This shaft sits between the two gear stages of a chain hoist. A clutch hub drives it, and it drives the last gear. The clutch slips at 79 N m; rated torque is 50 N m, at 157 rpm.

Measure from the inner face of the first bearing, toward the second:
- Bearings 6302 (15 x 42 x 13) lie from -13 to 0 and from 81 to 94, with a 1.5 support ring before the second.
- The driven gear has 61 teeth, module 2, shift -0.4, on an axis 72 mm away. Its teeth lie from 6 to 34.
- The clutch hub lies from 36 to 79.5. Its bore is 18.02, with a keyway for a 6 x 6 key.
- Beyond the second bearing, on the same axis, a screw that counts the travel is driven by a tongue 3.9 thick, which reaches 5 mm into the shaft's end.

Everything but that tongue runs in grease.

The 72 mm centres leave an 11-tooth pinion with a +0.4 shift. Its root circle is only 18.6, too small for a bore on a stout shaft, so pinion and shaft are one piece: 16MnCr5, turned from bar, hobbed, case hardened and ground.

At slip the tooth force is 79 / 0.011 = 7.2 kN, or 7.6 kN with its radial part. Between bearings 94 apart it bends the pinion with 7.6 x 26.5 x 67.5 / 94 = 145 N m, about 230 MPa at the root circle.

The teeth are 32 long, from 4 to 36, and overlap the gear by 2 at each end. Their end face is also the clutch hub's shoulder. The hub's seat is 18, with a keyseat 32 long and 3.5 deep. The bearing journals are 15.01.

Grinding reliefs 0.6 deep in diameter stand at the ground seats' shoulders, with rounded corners. A slot 4 wide and 6 deep across the end takes the tongue.

The model, in build123d:

```python
"""Intermediate shaft, along Z. The first bearing's inner face, from which the brief measures, lies at Z = -40, and the second bearing lies toward -Z."""

import math
from collections import namedtuple
from build123d import *

NECK_R = 1
KEY_CORNER = 0.5
RUN_OUT, RUN_OUT_R = 2.5, 0.6  # the grinding relief at a hardened shoulder
FIRST = dict(module=1, pinion=12, wheel=132)
SECOND = dict(module=2, pinion=11, wheel=61)
SHIFT, BACKLASH, ROOT_R = 0.4, 0.06, 0.3  # in modules
DRIVE_PINION, CLUTCH_WHEEL, LAY_PINION, OUTPUT_WHEEL = [(stage["module"], stage[gear], shift) for stage in (FIRST, SECOND) for gear, shift in (("pinion", SHIFT), ("wheel", -SHIFT))]
BEARINGS = {6004: (20, 42, 12), 6007: (35, 62, 14), 6202: (15, 35, 11), 6207: (35, 72, 17), 6302: (15, 42, 13)}
TIGHT = 0.012
LAY_BEARINGS_X = (-40, -134)
OUTPUT_TEETH = -46
CLUTCH_START = -76
CLUTCH_END = -119.5
CLUTCH_BORE = 18
CLUTCH_KEY_X = -100
ADD = Mode.ADD
CUT = Mode.SUBTRACT
Slot = namedtuple("Slot", "width length middle floor")


def polar(r, angle, about=(0, 0)):
    return about[0] + r * math.cos(math.radians(angle)), about[1] + r * math.sin(math.radians(angle))


def oblong(x0, x1, y0, y1, r=0):
    with BuildSketch() as sketch:
        with Locations(((x0 + x1) / 2, (y0 + y1) / 2)):
            Rectangle(abs(x1 - x0), abs(y1 - y0))
        if r:
            fillet(sketch.vertices(), r)
    return sketch.sketch


def polygon(points, r=0):
    """Corners (x, y) with the radius r, or (x, y, radius)."""
    with BuildSketch() as sketch:
        Polygon(*[p[:2] for p in points], align=None)
        for x, y, radius in ((*p, r)[:3] for p in points):
            if radius:
                fillet(sketch.vertices().sort_by_distance((x, y))[0], radius)
    return sketch.sketch


def prism(sketch, start, end, mode=ADD, draft=0, on=Plane.XY):
    """Extrudes a sketch from start to end; with draft it narrows on the way."""
    faces = [face if face.normal_at().Z > 0 else -face for face in sketch.faces()]
    body = extrude(faces, abs(end - start), taper=draft, mode=Mode.PRIVATE)
    if end < start:
        body = body.mirror(Plane.XY)
    add(body.moved(on.offset(start).location), mode=mode)


def turned(points, mode=ADD, spots=((0, 0),), on=Plane.XY):
    """Revolves a profile of (radius, z) about Z, or about each of some places."""
    body = revolve(Plane.XZ * polygon(points), Axis.Z, mode=Mode.PRIVATE)
    add([body.moved(on.location * Pos(spot)) for spot in spots], mode=mode)


def shaft(start, steps, lead=0.5):
    """A stepped round from start upward with both ends chamfered. A step is (diameter, up to); a third number is the radius at the foot of its shoulders."""
    points, z = [], start
    for before, (d, end, *corner), after in zip([(0,), *steps], steps, [*steps[1:], (0,)]):
        points += [(d / 2, level, *[r for r in corner if neighbour[0] > d + 2 * r]) for level, neighbour in ((z, before), (end, after))]
        z = end
    first, last = points[0][0], points[-1][0]
    turned([(0, start), (first - lead, start), (first, start + lead), *points[1:-1], (last, z - lead), (last - lead, z), (0, z)])


def key_shape(width, length, middle=0):
    with BuildSketch() as sketch:
        with Locations((middle, 0)):
            SlotOverall(length, width)
    return sketch.sketch


def keyseat(slot, turn=0):
    with BuildPart() as seat:
        prism(key_shape(*slot[:3]), slot.floor, slot.floor + slot.width, on=Plane.ZX)
        fillet(seat.edges().group_by(Axis.Y)[0], KEY_CORNER)
    add(seat.part.moved(Rot(0, 0, turn)), mode=CUT)


def tip_diameter(module, count, shift):
    return module * (count + 2 + 2 * shift)


def tooth_gaps(module, count, shift, backlash=BACKLASH):
    """The gaps between involute teeth of 20 degrees; the first tooth stands on +X."""
    pitch, pressure = module * count / 2, math.radians(20)
    base, root, top = pitch * math.cos(pressure), pitch - module * (1.25 - shift), pitch + module * (1.2 + shift)
    half = (math.pi / 2 - 2 * shift * math.tan(pressure) + backlash) / count - math.tan(pressure) + pressure
    low = max(base, root)
    radii = [low + (top - low) * f for f in (0, 0.1, 0.3, 0.6, 1)]
    flank = [(r, math.degrees(half + math.tan(math.acos(base / r)) - math.acos(base / r))) for r in radii]
    with BuildSketch() as gap:
        with BuildLine():
            for side in (-1, 1):
                Spline(*[polar(r, side * angle) for r, angle in flank])
                if root < base:
                    Line(polar(root, side * flank[0][1]), polar(base, side * flank[0][1]))
            for r, angle in ((root, flank[0][1]), flank[-1]):
                CenterArc((0, 0), r, -angle, 2 * angle)
        make_face()
        fillet(gap.vertices().sort_by(Axis.X)[:2], ROOT_R * module if root > base else min(ROOT_R * module, 0.9 * (base - root)))
    return Sketch([gap.face().moved(place) for place in PolarLocations(0, count, 180 / count).local_locations])


def hobbed(gear, start, end):
    prism(tooth_gaps(*gear), start, end, CUT)


LAY_TEETH = (CLUTCH_START, OUTPUT_TEETH + 2 + NECK_R)
CLUTCH_KEY, TANG = Slot(6, 32, CLUTCH_KEY_X, CLUTCH_BORE / 2 - 3.5), (4, 6)  # width and depth of the slot that drives the limit screw
INTERMEDIATE_SHAFT = (LAY_BEARINGS_X[1], [(15 + TIGHT, CLUTCH_END - RUN_OUT), (14.4, CLUTCH_END, RUN_OUT_R), (CLUTCH_BORE, CLUTCH_START - RUN_OUT), (17.4, CLUTCH_START, RUN_OUT_R),
                                          (tip_diameter(*LAY_PINION), LAY_TEETH[1] - NECK_R), (18.4, LAY_BEARINGS_X[0], NECK_R), (14.4, LAY_BEARINGS_X[0] + RUN_OUT, RUN_OUT_R),
                                          (15 + TIGHT, LAY_BEARINGS_X[0] + BEARINGS[6302][2])])

start = LAY_BEARINGS_X[1]
with BuildPart() as part:
    shaft(*INTERMEDIATE_SHAFT)
    hobbed(LAY_PINION, *LAY_TEETH)
    keyseat(CLUTCH_KEY)
    prism(oblong(-TANG[0] / 2, TANG[0] / 2, start - 1, start + TANG[1], KEY_CORNER), -8, 8, CUT, on=Plane.YZ)

result = part.part
```
